We need the piece that holds a drive wheel's fixed axle in its suspension arm. The axle is 17 mm steel with two flats, 14 apart. It lies in a slot of the aluminium arm, open downward, and the arm rests on it.

From the axle's centre: the lower flat is 7 mm down, and the arm's machined face 6.5 down. The arm is 36 wide along the axle. It has four M6 threads, 20 apart along the axle and 36 apart across it. The turning wheel hub begins 9 mm outside the arm; below there is 50 mm of free room. The wheel's middle lies 31 mm outside the arm, and the wheel bears up to about 200 N at rest.

The motor's torque reaches 15 N m either way, and the axle must not work loose. The wheel must come off downward for service. Indoors, with wet floors now and then. 4,000 a year.

The arm's weight already presses on the axle from above. But the wheel runs outside the arm, so its load levers the axle's inner end down onto this piece, which has to squeeze the flats, keep the axle from tipping and stop it from turning. A flat plate does that: S235, 6 mm thick, laser cut, tumbled to take off the burrs, and zinc plated against wet floors.

It is 36 × 52 mm, flush with the arm's sides and so clear of the hub. Four 6.6 mm holes match the M6 threads. The flat stands 0.5 mm proud of the arm, so the plate bears on the axle before it can touch the arm.

The flat is √(17² − 14²) = 9.6 mm wide. Holding 15 N m across it takes 1.6 kN, or 0.4 kN a screw on average, and bends the plate between its screw rows to about 60 MPa. The wheel's 200 N tips the axle about the arm's outer edge, 31 mm away. The plate's middle is 18 mm inside that edge, so holding the axle level takes 0.34 kN, or 1 kN if a bump triples the load. Both together need at most 2.6 kN.

At about 6 kN in all the plate would yield, so the screws need a limited tightening torque: 1.5 N m beyond what it takes to run them in, which gives about 1.25 kN each and 5 kN in all. Drawn so lightly they could work loose, so they have a nylon patch on the thread.

The model, in FreeCAD:

```python
"""Axle clamp. x runs along the axle; z = 0 is the plate's underside, 13 below the axle's centre."""

import FreeCAD as App
import Part
from FreeCAD import Vector

CLEAR = {3: 3.4, 4: 4.5, 6: 6.6, 8: 9}  # ISO 273 medium clearance holes
SADDLE_W = 54
CLAMP_PITCH = (20, 36)
CLAMP_T = 6
ROCKER_W = 36
SIDES = (-1, 1)


def corners(pitch_u, pitch_v, u=0, v=0):
    return [(u + a * pitch_u / 2, v + b * pitch_v / 2) for a in SIDES for b in SIDES]


def pad(w, h, r, t):
    box = Part.makeBox(w, h, t, Vector(-w / 2, -h / 2, 0))
    upright = [e for e in box.Edges if abs(e.CenterOfMass.z - t / 2) < 1e-6]
    return box.makeFillet(r, upright)


def holes(points, d, depth):
    return [Part.makeCylinder(d / 2, depth, Vector(x, y, 0)) for x, y in points]


clamp = pad(ROCKER_W, SADDLE_W - 2, 4, CLAMP_T)
clamp = clamp.cut(holes(corners(*CLAMP_PITCH), CLEAR[6], CLAMP_T))

result = clamp
Part.show(result)
```
